Please draw the seat on which a tray rack rests in a serving robot's hand. Datum: the crown of the steel forearm tube (25 mm diameter, level), midway along the seat.

- The rack's frame is a 4 mm plate. Its underside must lie 12 mm above the crown.
- Three M5 x 12 countersunk screws hold the frame, at the middle and 57 mm to front and rear.
- The hand's plastic cover has a seam 9 mm inboard of the tube's axis. Stay on the outboard side of it.
- The tube ends 79 mm ahead of the datum.

Load: 393 N down, acting 97 mm ahead of the datum. The rack comes off for repairs, and any rack must fit any robot, although the arm is bent and welded. A dowel hole and a slot at its shoulder set the arm's place on the robot. Spills reach the part. 600 a year.

Any rack must fit any arm, so the threads matter more than the block. It is welded on plain and 4 mm too high. Afterwards, with the arm held in a jig, its top is milled to the rack's level and its three M5 threads are cut. Errors of bend and weld then don't reach the rack. The threads alone wouldn't do: half a degree of slope in the seat lifts one end screw 1 mm above the other.

The block is 16 mm square bar of mild steel, sawn to 146 mm, which welds to the tube and is powder coated with it. Milled to 12 mm high, it fills the gap between tube and frame. A 12 mm screw through the 4 mm frame finds 8 mm of thread.

It is 16 mm wide. Centred on the tube, it stays 1 mm clear of the cover's seam.

The length tames the load. The force acts only 24 mm beyond the front end, so 393 N pull the rear screw with about 55 N.

The part in CadQuery (millimetres):

```python
"""Palm block, as finished. Its top is milled and its threads are cut after welding, in a jig that takes the arm by its dowel hole and slot: errors of bend and weld don't reach the rack."""

import cadquery as cq

PALM_W = 16
PALM_H = 12
PALM_Y = (-296, -150)
PALM_SCREWS = (-280, -223, -166)

result = (
    cq.Workplane("XY")
    .box(PALM_W, PALM_Y[1] - PALM_Y[0], PALM_H, centered=(True, True, False))
    .pushPoints([(0, y - sum(PALM_Y) / 2) for y in PALM_SCREWS])
    .circle(5 / 2)
    .cutThruAll()
)
```
